This hollow shaft turns inside a robot joint and carries, measured from its front end: a reducer's wave generator with a 13.03 mm hexagon bore, bonded on at 0 to 8.5 mm, whose hub runs on to 10 with a round bore of 15.2; ball bearings 15 × 24 × 5 at 10 to 15 and 41.5 to 46.5; a bonded magnet rotor of 16.5 mm bore at 18.5 to 38.5; a brake disc that floats on a 13.1 mm hexagon between 50.5 and 62.5; and a bonded encoder ring of 13 mm bore from 62.5 to 66.5. A 10 mm cable tube that turns at a hundredth of the speed passes through it, steadied at the rear by a pressed-in bush 11 mm across and 6 long. The brake puts up to 2.2 N m on the shaft, and 120 are needed a year.

Everything slides on from an end, so the diameters fall away from one collar. The collar, 17.6 mm across, stands between front bearing and rotor and locates both. Behind it come the rotor seat at 16.47, the rear bearing seat at 15.01 and the tip at 12.96. In front is the other bearing seat, also 15.01 for a light press.

The hexagons are milled on 14.8 mm lengths, so their corners pass through the bearings. The brake's is 13 across flats. The wave generator's is 12.95, which leaves room for compound and for centring.

The bore is 10.6, 0.3 mm clear of the cable tube all round, and opens to 11 at the rear for the bush. That leaves only 1 mm of wall under the last of the brake's flats, so I choose 42CrMo4. Counted there as a 13 × 11 tube, 2.2 N m gives about 10 MPa in torsion. The shaft is turned, then milled.

The part in FreeCAD (millimetres):

```python
"""Rotor shaft 25. z counts from the joint's output face, so the shaft's front end lies at z = 41."""

import FreeCAD as App
import Part
from FreeCAD import Vector
from math import cos, hypot, radians, sin

SHAFT_BORE, SHAFT_END, SHAFT_TIP, SHAFT_ROTOR, SHAFT_COLLAR, BUSH_D, BUSH_L = 10.6, 14.8, 13, 16.5, 17.6, 11, 6
SHAFT_HEX = 13
WAVE_HEX = SHAFT_HEX - 0.05  # under the wave generator, which is turned against the flats as its compound cures, and so centred
BEARING_BORE = 15
BEARING_W = 5
FIT, BOND = 0.01, 0.03


def polar(d, count, start=0):
    return [(d / 2 * cos(radians(start + k * 360 / count)), d / 2 * sin(radians(start + k * 360 / count))) for k in range(count)]


spline, spline_w, stator_l, brake_t = 40.5, 10, 24, 14
shield = spline + spline_w
bearing_1 = shield + 0.5
stator = shield + 7
bearing_2 = stator + stator_l + 1
brake = bearing_2 + 8
carrier = brake + brake_t


def outline(points):
    return Part.Face(Part.makePolygon(points + points[:1]))


def prism(points, a, b):
    return outline([Vector(x, y, a) for x, y in points]).extrude(Vector(0, 0, b - a))


def spin(profile):
    """Revolves (radius, height) points about z."""
    return outline([Vector(0, r, z) for r, z in profile]).revolve(Vector(0, 0, 0), Vector(0, 0, 1), 360)


def eased(points, *corners):
    """Puts a lead-in chamfer on the numbered corners of a (radius, height) profile."""
    out = []
    for k, p in enumerate(points):
        if k in corners:
            for q in (points[k - 1], points[(k + 1) % len(points)]):
                share = 0.3 / hypot(q[0] - p[0], q[1] - p[1])
                out.append((p[0] + (q[0] - p[0]) * share, p[1] + (q[1] - p[1]) * share))
        else:
            out.append(p)
    return out


def shaft_ends():
    return spline + 0.5, carrier + 3


def shaft_profile():
    (a, b), end, seat, collar, rotor = shaft_ends(), SHAFT_END / 2, (BEARING_BORE + FIT) / 2, SHAFT_COLLAR / 2, (SHAFT_ROTOR - BOND) / 2
    tip, rear = SHAFT_TIP / 2 - 2 * FIT, bearing_2 + BEARING_W
    return eased([(SHAFT_BORE / 2, a), (end, a), (end, bearing_1 - 0.6), (seat, bearing_1), (seat, bearing_1 + BEARING_W), (collar, bearing_1 + BEARING_W), (collar, stator + 2),
                  (rotor, stator + 2), (rotor, bearing_2), (seat, bearing_2), (seat, rear + 0.4), (end, rear + 1), (end, carrier - 1), (tip, carrier - 1), (tip, b),
                  (BUSH_D / 2, b), (BUSH_D / 2, b - BUSH_L), (SHAFT_BORE / 2, b - BUSH_L)], 1, 12, 14)


def shaft_hexagons():
    """They drive the wave generator and the floating brake disc; the largest brake puts 105 N on each flank."""
    return (shaft_ends()[0], bearing_1 - 1), (brake + 1, carrier - 1)


def make_rotor_shaft():
    part = spin(shaft_profile())
    for (a, b), across in zip(shaft_hexagons(), (WAVE_HEX, SHAFT_HEX)):
        ring = Part.makeCylinder(SHAFT_COLLAR / 2, b - a, Vector(0, 0, a))
        part = part.cut(ring.cut(prism(hexagon(across), a, b)))
    return part


def hexagon(across):
    return polar(across / cos(radians(30)), 6)


result = make_rotor_shaft()
Part.show(result)
```
